This bracket is the moving arm of a servo joint: it swings round the servo and carries the robot's next link.

- It is fixed to two Ø20 discs on the joint's axis, whose outer faces are 52 mm apart. Each has four M3 threads on a 14 mm circle, and a centre screw with a head up to Ø5.5 that stands up to 1.6 mm out of the face.
- Only one disc drives; the other runs free.
- It swings 90° each way from in line. On that side the servo's case ends 9.7 mm from the axis, and its lead's grommet 15.2 mm; the lead then has to turn aside.
- The next link bolts on with M3 screws on a 10 mm grid, across the arm's end, at most 30 mm from the axis.
- 3.43 N·m for moments, 1.1 N·m lasting.
- 20,000 a year, at low cost.

Two discs and a face across the end ask for a U. Stamped and bent 5052-H32 strip, 20 × 2.5 mm, is cheap at this volume; it is tumbled and anodised.

The web's outside lies 27.3 mm from the axis. Its inside clears the grommet by 9.6 mm, where the lead turns away. The legs have round ends, and Ø8 holes take in the centre screws' heads. M3 × 5 screws hold the legs and reach 2.5 mm into the discs; M3 × 6 would touch the servo's case behind the free one. The web has eight Ø3.2 holes in two rows of four.

All the torque comes in through one leg, so the web's end is twisted. In 2 mm sheet, 3.43 N·m would make 3430 / (0.312 × 20 × 2²) = 137 MPa, 22% above the sheet's shear yield of about 112, and the arm could take a slight set. So the sheet is 2.5 mm, bent round an inside radius of 3 mm. That gives 3430 / (0.307 × 20 × 2.5²) = 89 MPa, and 29 MPa at 1.1 N·m. The link must be bolted through the outer columns of holes too, to keep the twisted length short, and because those holes leave only 13.6 mm of the strip's width. The bracket that holds the case of another such servo has only the middle four holes. Bolted by those alone, this web would see about 89 × 20 / 13.6 = 131 MPa at its outer holes, above yield again. That bracket's designer is therefore asked for four more Ø3.2 holes, in two columns 15 mm either side of the web's middle, 10 mm apart across it. Until it has them, that pairing misses the peak load.

The part in CadQuery (millimetres):

```python
"""Long bracket. Z runs along the joint's axis, with Z = 0 lying 19 inward of the driving disc's outer face; X points to the web."""

import cadquery as cq

SHEET, STRIP_W = 2.5, 20  # in 2 mm sheet the peak torque would twist the web past its yield
BEND_R = 3
LONG_W = 57  # leaves 52 between the legs, for the discs
LONG_REACH = 27.3
DRIVE_FACE = 19  # where the long bracket meets the drive disc
IDLER_FACE = DRIVE_FACE - (LONG_W - 2 * SHEET)
LEG_HOLE_D, LEG_SPARE_D, WEB_HOLE_D, WEB_GRID = 8, 3, 6, 10
M3_CLEAR = 3.2  # ISO 273, fine series
SCREW_CIRCLE = 14
DISC_SCREWS = [(SCREW_CIRCLE / 2 * i, SCREW_CIRCLE / 2 * j) for i, j in ((1, 0), (0, 1), (-1, 0), (0, -1))]


def u_strip(reach, low, high):
    """Strip bent to a U, open toward -X: the web's outside at X = reach, the legs' outsides at Z = low and high."""
    length = reach + STRIP_W / 2
    outside = (
        cq.Workplane("XY", origin=(-STRIP_W / 2, 0, low))
        .box(length, STRIP_W, high - low, centered=(False, True, False))
        .edges("|Y and >X")
        .fillet(BEND_R + SHEET)
    )
    inside = (
        cq.Workplane("XY", origin=(-STRIP_W / 2 - SHEET, 0, low + SHEET))
        .box(length, 2 * STRIP_W, high - low - 2 * SHEET, centered=(False, True, False))
        .edges("|Y and >X")
        .fillet(BEND_R)
    )
    return outside.cut(inside)


def web_holes(reach, middle, columns):
    """The pattern by which units are bolted web to web."""
    return (
        cq.Workplane("YZ", origin=(reach, 0, middle))
        .circle(WEB_HOLE_D / 2)
        .rarray(WEB_GRID, WEB_GRID, 2, columns)
        .circle(M3_CLEAR / 2)
        .extrude(-SHEET)
    )


low, high = IDLER_FACE - SHEET, DRIVE_FACE + SHEET
strip, holes = u_strip(LONG_REACH, low, high), web_holes(LONG_REACH, (low + high) / 2, 4)
outline = (
    cq.Workplane("XY", origin=(0, 0, low))
    .moveTo(0, -STRIP_W / 2)
    .lineTo(LONG_REACH, -STRIP_W / 2)
    .lineTo(LONG_REACH, STRIP_W / 2)
    .lineTo(0, STRIP_W / 2)
    .threePointArc((-STRIP_W / 2, 0), (0, -STRIP_W / 2))
    .close()
    .pushPoints([(0, 0)])
    .circle(LEG_HOLE_D / 2)
    .pushPoints(DISC_SCREWS)
    .circle(M3_CLEAR / 2)
    .polarArray(SCREW_CIRCLE / 2, -45, 90, 2)
    .circle(LEG_SPARE_D / 2)
    .extrude(LONG_W)
)
bracket = strip.intersect(outline).cut(holes)

result = bracket
```
